This is the lower end of a robot's long hollow drive shaft. It takes the motor's torque and leads vacuum into the shaft. Heights are measured down from the top face of the upper bearing.

- Two 7005 bearings (25 × 47 × 12 mm), at 0 to 12 and 22 to 34 mm, with a spacer between.
- Rotor hub: bore 25 mm, at 34 to 47 mm, with a keyway for a 4 × 4 × 10 mm key. Peak torque 12 N m.
- Lock nut M25 × 1.5 at 47 to 59 mm; encoder hub of 20 mm bore at 59 to 70 mm.
- Fixed vacuum union: bore 12 mm, at 77 to 108 mm. Its hose port begins at 102.5 mm and must stay open.
- Above, a stainless tube of 35 × 1.5 mm starts 11 mm over the datum. A 6 × 1 mm vacuum tube runs inside it and down to the union.
- Endless turning at 240°/s, 80 kPa below air, no leaks.
- Yearly need: 300.

The bearings, hubs, nut and union go on from below, so the diameters step down: 25, 19.96, then 11.8 mm. A 31.6 mm shoulder bears only on the bearing's inner ring.

Both tubes are welded on, hence 304; free-cutting 303 tends to crack at welds. The foot is turned from bar, and the bearing seat is ground after welding, because the heat pulls the shaft out of true.

The key presses with 12 N m / 0.0125 m = 960 N. On 6 × 2.3 mm of straight flank that is 70 MPa.

The nose runs with 0.1 mm clearance all round. Two grooves of 9.3 mm leave 1.35 mm for O-rings of 1.5 mm cord, a light 10% squeeze for endless turning. The nose ends 2.5 mm above the hose port.

A 6.1 mm hole through all 116 mm would be 19 diameters deep. So only the lowest 38 mm fits the vacuum tube, and the rest is drilled 10 mm from above.

The part in OpenSCAD (millimetres):

```openscad
// Inner shaft foot. Its lower end lies on z = 0 and z points up, so the brief's datum is at z = 100.
// The constants give heights in the whole robot, where that datum is at 135 and the lower end at NOSE_Z.

$fn = 96;

SLIP = 0.04;
BOND = 0.05;  // room for adhesive, and for a spigot that is welded
LEAD_IN = 0.4;
GLAND_W = 2;
GLAND_DEPTH = 1.35;
UNION_PLAY = 0.2;
SHAFT_BEARING = [25, 47, 12];
SHAFT_BEARING_ZS = [101, 123];
REACH_HUB_Z = 88;
REACH_NUT = [25, 38, 12];
REACH_KEY = [4, 10, 2.5];
REACH_KEY_Z = 94.5;
REACH_DISC_Z = 73;
REACH_DISC_SEAT = 20;
DISC_HUB_DROP = 8;
NOSE_D = 12;
NOSE_Z = 35;
NOSE_SEAL_ZS = [39, 45];
SHAFT_D = 35;
SHAFT_WALL = 1.5;
SHAFT_TUBE_Z = 146;
SPIGOT_L = 5;
VACUUM_TUBE_D = 6;
TUBE_HOLE_D = VACUUM_TUBE_D + 2 * BOND;
TUBE_HOLE_L = 38;
FOOT_BORE = 10;

module keyseat(diameter, z, key) {
    width = key[0];
    length = key[1];
    depth = key[2];
    translate([diameter / 2 - depth, 0, z])
        rotate([90, 0, 90])
            linear_extrude(2 * depth)
                hull()
                    for (y = [-1, 1] * (length - width) / 2)
                        translate([0, y]) circle(d = width);
}

function flank(start, rows, zero) = [
    for (i = [0 : len(rows) - 1])
        for (z = [i == 0 ? start : rows[i - 1][1], rows[i][1]])
            [rows[i][0] / 2, z - zero]
];

function reversed(points) = [for (i = [len(points) - 1 : -1 : 0]) points[i]];

// Half section of a turned piece, from start upward in steps of [diameter, up to],
// with its corners chamfered. Heights count from zero.
function stepped(start, outside, inside, zero = 0, edge = LEAD_IN) =
    let (ring = concat(flank(start, outside, zero), reversed(flank(start, inside, zero))),
         n = len(ring))
    [
        for (i = [0 : n - 1])
            let (here = ring[i],
                 a = here - ring[(i + n - 1) % n],
                 b = ring[(i + 1) % n] - here,
                 broken = a.x * b.y - a.y * b.x > 0 && min(norm(a), norm(b)) > 2.4 * edge)
            each broken ? [here - a / norm(a) * edge, here + b / norm(b) * edge] : [here]
    ];

module turn(start, outside, inside, zero = 0) {
    rotate_extrude() polygon(stepped(start, outside, inside, zero));
}

module groove(inner, outer, z, width) {
    rotate_extrude()
        translate([inner / 2, z - width / 2])
            square([(outer - inner) / 2, width]);
}

// The widest shoulder that touches only a bearing's inner ring.
function inner_land(bearing) = round(10 * (bearing[0] + 0.3 * (bearing[1] - bearing[0]))) / 10;

module glands(bore, heights, zero) {
    for (z = heights)
        groove(bore - 2 * GLAND_DEPTH, bore + 1, z - zero, GLAND_W);
}

bore = SHAFT_BEARING[0];
width = SHAFT_BEARING[2];
shoulder = SHAFT_BEARING_ZS[1] + width;

module foot() {
    difference() {
        turn(NOSE_Z,
             [[NOSE_D - UNION_PLAY, REACH_DISC_Z - DISC_HUB_DROP],
              [REACH_DISC_SEAT - SLIP, REACH_HUB_Z - REACH_NUT[2]],
              [bore, shoulder],
              [inner_land(SHAFT_BEARING), shoulder + 3],
              [SHAFT_D, SHAFT_TUBE_Z],
              [SHAFT_D - 2 * SHAFT_WALL - BOND, SHAFT_TUBE_Z + SPIGOT_L]],
             [[TUBE_HOLE_D, NOSE_Z + TUBE_HOLE_L],
              [FOOT_BORE, SHAFT_TUBE_Z + SPIGOT_L]],
             NOSE_Z);
        glands(NOSE_D, NOSE_SEAL_ZS, NOSE_Z);
        keyseat(bore, REACH_KEY_Z - NOSE_Z, REACH_KEY);
    }
}

foot();
```
